This is the body of a hand soap pump: it hangs in a bottle's neck (bore 15.6 mm at least) and forms the cylinder, inlet valve seat and dip tube socket. Heights are from its lower end, where a 6 mm tube enters. A 5 mm glass ball must lift 1.8 mm, to a stop at 20.7; that stop belongs to a guide with a 12 mm flange seated at 27.2 and a 7.3 mm spigot below it. Two piston lips, 13.97 and 14.14 mm across, rest at 51 and 61 and travel 10 mm down; air may enter the bottle only while they are down. A foam gasket seals on the rim at 63.6, a collar liner with an 18.1 mm hole and a 25.5 mm thread crest presses down at 66.1, and a retainer with a 15 mm plug and a 0.32 mm snap bead, 2 mm down, seats at 83.3. Pressure reaches 6 bar in soap; 300,000 a year.

Soap, a snap and a long thin cylinder point to injection-moulded PP. The bore is 13.4 mm at the floor and opens by 0.5° a side, so the lips grip by 0.15 mm at rest and 0.32 mm pressed. A 1.5 mm vent at 58 lies between the resting lips.

The barrel is 15.4 mm outside, which enters the smallest neck with 0.2 mm to spare; a wall of 1.2 mm at the floor would make it 15.8 mm, 0.2 mm too wide. That leaves a wall of 1 mm at the floor and 0.67 mm at the flange. Where the lower lip rests, 6 bar gives about 5 MPa, which PP bears. The thinner wall hinders the melt that fills the lower body, so the PP is an easy-flowing grade. The gasket's designer is asked to shrink its hole from 15.4 to 15 mm, so that it grips this barrel by 0.4 mm.

The 25 mm flange passes the thread's crest. The mouth is never under 14.4 mm, so the lips enter untouched, and its groove takes the retainer's bead. Below, a 35° cone seats the ball, three ribs lead it back, and the tube wedges in a taper from 6 to 5.4 mm.

CAD program (CadQuery, mm):

```python
"""Housing."""

from math import radians, sin, tan
import cadquery as cq

SHEET = 0.46  # thickness of the collar's steel
WALL, ROOT_R = 1.2, 0.4  # mouldings, and their inside corners
DRAFT = 0.6  # degrees, on moulded walls
BORE_DRAFT = 0.5  # degrees, in the cylinder: the least that the mould takes
BEAD_RAMP = 2.2  # the lead-in of the retainer's snap, whose catch lies at 45 degrees
PLAY = 0.3
LEAD_IN = 0.3
COLLAR_H = 14.5
COLLAR_Z = 54.3
NECK_H = 14
COLLAR_FLOAT = 0.5
LINER_TOP = 2.2
SOCKET_D, SOCKET_H = 7.9, 14
STEP_D, STEP_H = 10, 12
RIBS, RIB_D, RIB_T, RIB_R = 6, 13.2, 1, 1
BARREL_D, BARREL_R = 15.4, 1  # enters the smallest neck, 15.6 across
TUBE_D, TUBE_END, TUBE_DEPTH = 6, 5.4, 13  # taper socket for a 6 x 4 dip tube
BORE_D, WELL_D = 13.4, 7.6  # the bore at its floor, and the well under it
FLANGE_D, FLANGE_T, MOUTH_D, MOUTH_BORE = 25, 1.5, 17.7, 14.8  # the mouth lets the lips in untouched
VENT_D, VENT_Z = 1.5, 58  # between the piston's lips at rest
SEAT_ANGLE, LIFT, CAGE_RIBS, CAGE_RIB_T = 35, 1.8, 3, 0.8
INLET_BALL, INLET_THROAT, INLET_Z = 5, 3.4, 14.5
BEAD = 0.32
BEAD_DROP = 2
BARREL_Z = SOCKET_H + STEP_H
FLOOR_Z = BARREL_Z + WALL
SHOULDER_Z = COLLAR_Z + COLLAR_H - SHEET
FLANGE_Z = SHOULDER_Z - LINER_TOP - FLANGE_T
MOUTH_Z = COLLAR_Z + COLLAR_H + NECK_H + COLLAR_FLOAT


def drafted(d, length, draft=DRAFT):
    """The diameter that d reaches over a length of draft; a negative length narrows it."""
    return d + 2 * tan(radians(draft)) * length


def bore(z):
    """The housing's cylinder at a height."""
    return drafted(BORE_D, z - FLOOR_Z, BORE_DRAFT)


def seat_z(throat, z, d):
    """The height at which a ball seat that starts at z is d across."""
    return z + (d - throat) / 2 / tan(radians(SEAT_ANGLE))


INLET_BALL_Z = seat_z(INLET_THROAT, INLET_Z, 0) + INLET_BALL / 2 / sin(radians(SEAT_ANGLE))


def turned(*rows):
    """Sketches a half section through (diameter, height) rows and revolves it about z."""
    points = [(0, rows[0][1]), *[(d / 2, z) for d, z in rows], (0, rows[-1][1])]
    return cq.Workplane("XZ").polyline(points).close().revolve(360, (0, 0, 0), (0, 1, 0))


def taper(d, start, end, way=-1):
    """Rows of a drafted round that is d across at its start, and narrows (or, with way 1, widens) to its end."""
    return (d, start), (drafted(d, way * abs(end - start)), end)


def rims(part, z):
    """The round edges at a height, from the innermost to the outermost."""
    return part.edges("%CIRCLE").filter(lambda e: abs(e.Center().z - z) < 0.01).sort(lambda e: e.radius())


def cage(ball, centre, wall_d):
    """Ribs that lead a ball back to its seat, and leave the soap room to pass between them."""
    return (
        cq.Workplane("XY", origin=(0, 0, centre - ball / 4))
        .polarArray(ball / 2 + PLAY, 0, 360, CAGE_RIBS)
        .rect((wall_d + WALL - ball) / 2 - PLAY, CAGE_RIB_T, centered=(False, True))
        .extrude(ball / 4 + LIFT + WALL / 2, taper=DRAFT)
    )


def bead(d, height, z, way):
    """Rows of a snap bead on a diameter, or of its groove: a sloping catch from z, and a lead-in above it (way 1) or below (-1)."""
    return (d, z), (d + 2 * height, z + way * height), (d - height, z + way * (height + BEAD_RAMP))


top = FLANGE_Z + FLANGE_T
housing = turned((BARREL_D, BARREL_Z), (BARREL_D, FLANGE_Z))  # barrel
housing = rims(housing, BARREL_Z)[-1].fillet(BARREL_R)
housing = housing.union(turned(*taper(SOCKET_D, 0, SOCKET_H, 1), *taper(STEP_D, SOCKET_H, BARREL_Z, 1)))  # socket and step
housing = rims(housing, SOCKET_H).add(rims(housing, BARREL_Z)[0]).fillet(ROOT_R)
housing = rims(housing, 0).fillet(LEAD_IN)

rib_pair = (
    cq.Workplane("XY", origin=(0, 0, BARREL_Z))
    .rect(RIB_D, RIB_T)
    .extrude(-STEP_H, taper=DRAFT)
    .faces("<Z")
    .edges("|Y")
    .fillet(RIB_R)
)
for i in range(RIBS // 2):
    housing = housing.union(rib_pair.rotate((0, 0, 0), (0, 0, 1), i * 360 / RIBS))

housing = housing.union(turned((FLANGE_D, FLANGE_Z), (FLANGE_D, top), *taper(MOUTH_D, top, MOUTH_Z)))  # flange and mouth
housing = housing.cut(
    turned(*taper(MOUTH_BORE, MOUTH_Z, top + WALL), (bore(FLANGE_Z), FLANGE_Z), (BORE_D, FLOOR_Z))
)  # retainer's seat, funnel and cylinder
housing = rims(housing, FLOOR_Z)[0].fillet(ROOT_R)
housing = rims(housing, MOUTH_Z)[0].chamfer(LEAD_IN)
housing = housing.cut(turned(*bead(drafted(MOUTH_BORE, -BEAD_DROP), BEAD, MOUTH_Z - BEAD_DROP, -1)))  # snap groove
housing = housing.cut(
    turned(
        *taper(WELL_D, FLOOR_Z, seat_z(INLET_THROAT, INLET_Z, WELL_D)),
        (INLET_THROAT, INLET_Z),
        (INLET_THROAT, TUBE_DEPTH),
    )
)  # well and inlet seat
housing = housing.cut(turned((TUBE_D + 2 * LEAD_IN, 0), (TUBE_D, 2 * LEAD_IN), (TUBE_END, TUBE_DEPTH)))  # seat of the dip tube
housing = housing.union(cage(INLET_BALL, INLET_BALL_Z, WELL_D))
housing = housing.cut(cq.Workplane("XZ").center(0, VENT_Z).circle(VENT_D / 2).extrude(-FLANGE_D))  # vent

result = housing
```
